A waiter robot's drive wheel sits on the shaft of a gearmotor, which hangs in a steel arm. This part joins gearmotor and arm.

- Gearhead: face 60 mm round, with a pilot of 40 mm, 3 mm high, and four M5 threads, 8 mm deep, on a 52 mm circle at 45 degrees.
- Arm: plate 4.76 mm thick, its outer face level with the gearhead's. It has a round window of 60.4 mm about the axle, and four M5 threads at the corners of a rectangle 70 mm fore and aft by 50 mm high.
- The motor must come out through the window, away from the robot, without the arm being touched.
- The wheel's rim turns 10 mm outside the gearhead's face. Everything, screw heads too, stays inside that.
- Load: 140 N upward on the wheel, 30 mm outside the gearhead's face, and 8.6 N m about the axle.
- 600 a year, indoors, on floors that are mopped.

The motor has to leave outward, so the plate lies on the arm's outer face and covers the window. Four screws hold the gearhead to it, and four more hold it to the arm. Undoing the outer four frees the motor with its plate.

It is a flat piece, laser-cut from 4.76 mm steel, drilled and zinc-plated. With a button head of 2.75 mm it takes up 7.5 of the 10 mm before the wheel.

The bore of 40.2 mm centres the gearhead on its pilot. All eight holes are 5.5 mm, clear of M5. The outline of 86 x 70 mm leaves 8 mm or more from the middle of each outer hole to the edge.

The wheel's 140 N x 30 mm = 4.2 N m bends the plate most across the bore, where 45.8 mm of width is left: about 24 MPa, of 235. The peak torque puts 8.6 / (4 x 0.043) = 50 N on each outer screw.

The part in CadQuery (millimetres):

```python
"""Motor plate. The origin lies on the axle, in the gearhead's face; x runs fore and aft, y up, and z outward to the wheel."""

import cadquery as cq

PLATE = 4.76
CLEAR = {3: 3.4, 4: 4.5, 5: 5.5, 6: 6.6, 8: 9}
GEAR_PCD = 52
GEAR_PILOT = 40
MOTOR_PLATE, MOTOR_PLATE_HOLES = (86, 70, 8), (70, 50)

length, width, corner = MOTOR_PLATE

result = (
    cq.Workplane("XY")
    .rect(length, width)
    .extrude(PLATE)
    .edges("|Z")
    .fillet(corner)
    .cut(cq.Workplane("XY").circle(GEAR_PILOT / 2 + 0.1).extrude(PLATE))
    .cut(
        cq.Workplane("XY")
        .polarArray(GEAR_PCD / 2, 45, 360, 4)
        .circle(CLEAR[5] / 2)
        .extrude(PLATE)
    )
    .cut(
        cq.Workplane("XY")
        .rarray(*MOTOR_PLATE_HOLES, 2, 2)
        .circle(CLEAR[5] / 2)
        .extrude(PLATE)
    )
)
```
